- Carries a propeller above a small quadcopter's arm and the gear that drives it below.
- Datum: lower face of the lower bush, z up.
- Bushes: bore 2.03 mm, from z 0 to 2 and from z 9.6 to 11.6. A loose tube, bore 2.1, stands from z 11.6 to 16.6.
- Gear: plastic, pressed on below z -0.3, with the cup's floor at z -6.5. Its bore will be made to suit.
- Propeller's adapter: plastic, pressed on from z 16.6 up, also bored to suit. A screw fills it above z 23.6.
- The shaft goes up through both bushes with the gear already on. Neither press has a gauge.
- Torque up to 6.8 mNm at 6,330 rpm. In a crash, 7 N sideways at z 30.9.
- 1,200,000 a year; no oiling by the user.

The bushes call for a 2 mm journal, which leaves 0.03 mm of play. Torque is small; a crash decides the strength. At the top of the upper bush the bending stress is 7 x 19.3 / 0.785 = 172 MPa. Stainless 420, hardened, takes that without a permanent bend, and its hard surface suits bronze.

The shaft is 27 mm long, from z -4.8 to 22.2. That puts 4.5 mm into the gear and 5.6 mm into the adapter, and stays clear of the screw. Both ends are square, so each can bottom in a blind bore. The shaft's length then helps to set the end play, and no gauge is needed.

The upper end has to grip the adapter but must first pass the bushes. I thin the last 6 mm to 1.8 mm, so that a knurl raised there still clears a 2.03 mm bore. The stress at this step is 7 x 14.7 / 0.573 = 180 MPa, little more than at the bush. Small chamfers of 0.2 mm lead both ends in. Heading from wire forms step and ends without turning.

The part in build123d (millimetres):

```python
"""Rotor shaft, drawn up from its lower end: z 0 here is z -4.8 in the brief. The tip's knurl is not drawn."""

from build123d import *

SHAFT_D = 2
SHAFT_L = 27
SHAFT_CHAMFER = 0.2
TIP_D, TIP_L = 1.8, 6  # thinner, so that its knurl passes the bushes


def shaft_profile():
    r, tip, c, step = SHAFT_D / 2, TIP_D / 2, SHAFT_CHAMFER, SHAFT_L - TIP_L
    return [(0, 0), (r - c, 0), (r, c), (r, step - c), (tip, step), (tip, SHAFT_L - c), (tip - c, SHAFT_L), (0, SHAFT_L)]


with BuildPart() as shaft:
    with BuildSketch(Plane.XZ):
        Polygon(*shaft_profile(), align=None)
    revolve(axis=Axis.Z)

result = shaft.part
```
